Please design the hand lever that turns the cam of a tank door clamp. It also serves as the cam's axle.

Heights are from the cam's middle. The cam is 20 mm high, with an 8.05 mm bore and a 3 mm cross hole at height 0. It sits between the two arms of a link. Both arms have 8.1 mm holes, and their outer faces are at ±22.5 mm. The lever must drive the cam through the cross hole, with its arm along that hole, and swing 227° above the link, which reaches 51 mm from the axle's centre.

Closing takes up to 4.2 N m, and the operator should need no more than 60 N. Shut, the cam loads the axle with 800 N, nearly square to the cross hole. Hands will be oily. We build 240 a year.

One bent rod can be axle, arm and grip, so nothing has to be joined. I use 8 mm bright S235 bar, which runs in the given bores without turning.

The upright leg starts flush with the link's lower face and rises to 54 mm, so the arm passes above the link. The arm is 87 mm long: 4,200 / 87 = 48 N at the hand. Its end turns down 32 mm as a finger hold. This ends at 22 mm, 0.5 mm below the link's upper face, but swings at least 83 mm from the axle's centre, outside the link's 51 mm. Both bends have a 12 mm radius on the rod's centreline.

A 3 mm hole at height 0, drilled along the arm, takes a spring pin through rod and cam. This is the weakest section in torsion: 4,200 / 68.5 mm³ = 61 N/mm². The cam's 800 N adds about 400 x 11.3 / 46 = 98 N/mm² in bending, as the hole then lies near the neutral axis; mild steel bears both. The rod is blackened, as paint would wear off in the bores.

CAD program (build123d, mm):

```python
"""Clamp lever."""

from build123d import *

ADD, CUT = Mode.ADD, Mode.SUBTRACT
TURNS = {"+Z": (0, 0, 0), "-Z": (180, 0, 0), "+X": (0, 90, 0), "-X": (0, -90, 0), "+Y": (-90, 0, 0), "-Y": (90, 0, 0)}


def at(x=0, y=0, z=0, way="+Z", spin=0):
    """A place whose own z axis points the given way."""
    return Location((x, y, z), TURNS[way]) * Rot(0, 0, spin)


def within(frames, places):
    return [frame * place for frame in frames for place in places]


def both(half, middle=0):
    return middle - half, middle + half


PIN_D = 8
SPRING_PIN_D = 3  # nominal diameter: that of the drilled hole
LINK_H = 45
LEVER_L = 87
LEVER_RISE = 54
LEVER_PATH, ROD_BEND_R = [(0, 0, -LINK_H / 2), (0, 0, LEVER_RISE), (LEVER_L, 0, LEVER_RISE), (LEVER_L, 0, LEVER_RISE - 32)], 12


def rounds(places, d, z0, z1, mode=ADD):
    """A cylinder along the z axis of each place."""
    with Locations(*within(places, [at(z=(z0 + z1) / 2)])):
        Cylinder(d / 2, abs(z1 - z0), mode=mode)


def swept(path, d, bore=0, is_frenet=False):
    with BuildSketch(Plane(path @ 0, z_dir=path % 0), mode=Mode.PRIVATE) as section:
        Circle(d / 2)
        if bore:
            Circle(bore / 2, mode=CUT)
    sweep(section.sketch, path, is_frenet=is_frenet)


def bent(points, radius, d, bore=0):
    """Rod or pipe bent at its corners."""
    with BuildLine(mode=Mode.PRIVATE) as path:
        FilletPolyline(*points, radius=radius) if len(points) > 2 else Line(*points)
    swept(path.wire(), d, bore)


with BuildPart() as lever:
    bent(LEVER_PATH, ROD_BEND_R, PIN_D)
    rounds([at(way="+X")], SPRING_PIN_D, *both(PIN_D), CUT)

result = lever.part
```
